Two of these gears pass the drive along a toy's gearbox, one toward each wheel axle, so the need is 400,000 a year. Each runs free on a fixed steel pin of 2 mm.

Distances along the pin start at the left stop, a ring face 4 to 5.8 mm across. The right stop is a boss of 4.2 mm at 9.2.

Your gear meshes with two others, both of module 0.6, 20° and 4 mm wide, lying from 0.2 to 4.2. One has 20 teeth, at a distance of 16.29 mm; the other has 22, at 16.89. To the right of that plane another wheel's rim comes within 6.5 mm of your pin's axis, from 8.2 on. A second wheel comes within 9.4 mm, from 5.3 on, and a screw boss within 4.9 mm, from 5.2 on.

Normal speed is about 510 rpm. The worst case is a child forcing one axle against the other, which puts 55 N on a tooth. The box is greased once and never opened.

The distances settle the teeth. With 34 teeth of module 0.6 the nominal centres are 16.2 and 16.8 mm, which leaves 0.09 mm of ease on both sides.

Acetal, moulded, runs on the bare pin with one greasing. The teeth fill the full 4 mm and have fully rounded roots, because 55 N gives 55 / (4 × 0.6 × 0.37) = 62 MPa. Acetal yields at about 65, so there is little to spare.

A gear only 4 mm wide and 22 mm across would rock on its pin and could touch the wheel next to it. A slim hub, 4.4 mm across, therefore runs on to the right stop. The gear bears over 8.8 mm and floats 0.4 in all. The bore is 2.15 mm.

Ring-shaped recesses in both faces leave a 1.4 mm web and a 1.8 mm rim under the teeth, so that the moulding cools evenly. The left one starts at 5.8 mm across, which leaves a flat for the stop.

The part in CadQuery (millimetres):

```python
"""Idler. z runs along the pin to the right; the left stop is at z = -5."""

import math
import cadquery as cq

RUN = 0.15
PIN_DRAFT = 0.6
ROW_MODULE = 0.6
PRESSURE_ANGLE = 20
THINNING = 0.05
ADDENDUM, DEDENDUM, ROOT_ROUND = 1.1, 1.45, 0.5  # in modules
IDLER_TEETH = 34
ROW_X = (-4.8, -0.8)
PIN_HUB_X = (ROW_X[0], 4)  # the hub of a gear on a pin reaches from boss to boss, so that it can't rock into the next plane
IDLER_HUB_R = 2.2
GEAR_WEB = 1.4
IDLER_RIM = 1.8
PIN_D = 2


def polar(r, angle):
    return (r * math.cos(math.radians(angle)), r * math.sin(math.radians(angle)))


def slope(angle):
    return math.tan(math.radians(angle))


THRUST_R = 2.9


def turned(profile):
    """A solid of revolution about z from (radius, z) corners."""
    return cq.Workplane("XZ").polyline(profile).close().revolve(360, (0, 0, 0), (0, 1, 0))


def toothed(teeth, module, z0, z1):
    """Involute spur teeth with fully rounded roots, the first on +x."""
    angle = math.radians(PRESSURE_ANGLE)
    pitch = module * teeth / 2
    base, root, tip = pitch * math.cos(angle), pitch - module * DEDENDUM, pitch + module * ADDENDUM
    thickness = module * math.pi / 2 - THINNING

    def half(r):
        roll = math.acos(min(base / r, 1))
        return math.degrees(thickness / 2 / pitch + math.tan(angle) - angle - math.tan(roll) + roll)

    foot = root + module * ROOT_ROUND
    radii = [foot + (tip - foot) * t for t in (0, 0.15, 0.3, 0.5, 0.75, 1)]
    step = 360 / teeth
    outline = cq.Workplane("XY", origin=(0, 0, z0)).moveTo(*polar(foot, -half(foot)))
    for k in range(teeth):
        mid = k * step
        outline = (
            outline
            .spline([polar(r, mid - half(r)) for r in radii[1:]], includeCurrent=True)
            .threePointArc(polar(tip, mid), polar(tip, mid + half(tip)))
            .spline([polar(r, mid + half(r)) for r in radii[-2::-1]], includeCurrent=True)
            .threePointArc(polar(root, mid + step / 2), polar(foot, mid + step - half(foot)))
        )
    return outline.close().extrude(z1 - z0)


def hub(r, z0, z1):
    return turned([(0, z0), (r, z0), (r - (z1 - z0) * slope(PIN_DRAFT), z1), (0, z1)])


def coring(inner, outer, face, floor):
    """A ring-shaped recess in a gear's face."""
    return turned([(inner, face), (outer, face), (outer - 0.1, floor), (inner + 0.1, floor)])


rim, mid = ROW_MODULE * (IDLER_TEETH / 2 - DEDENDUM) - IDLER_RIM, sum(ROW_X) / 2
result = (
    toothed(IDLER_TEETH, ROW_MODULE, *ROW_X)
    .union(hub(IDLER_HUB_R, ROW_X[1], PIN_HUB_X[1]))
    .cut(coring(THRUST_R, rim, ROW_X[0], mid - GEAR_WEB / 2))
    .cut(coring(IDLER_HUB_R, rim, ROW_X[1], mid + GEAR_WEB / 2))
    .faces(">Z")
    .workplane(origin=(0, 0, PIN_HUB_X[1]))
    .hole(PIN_D + RUN)
)
```
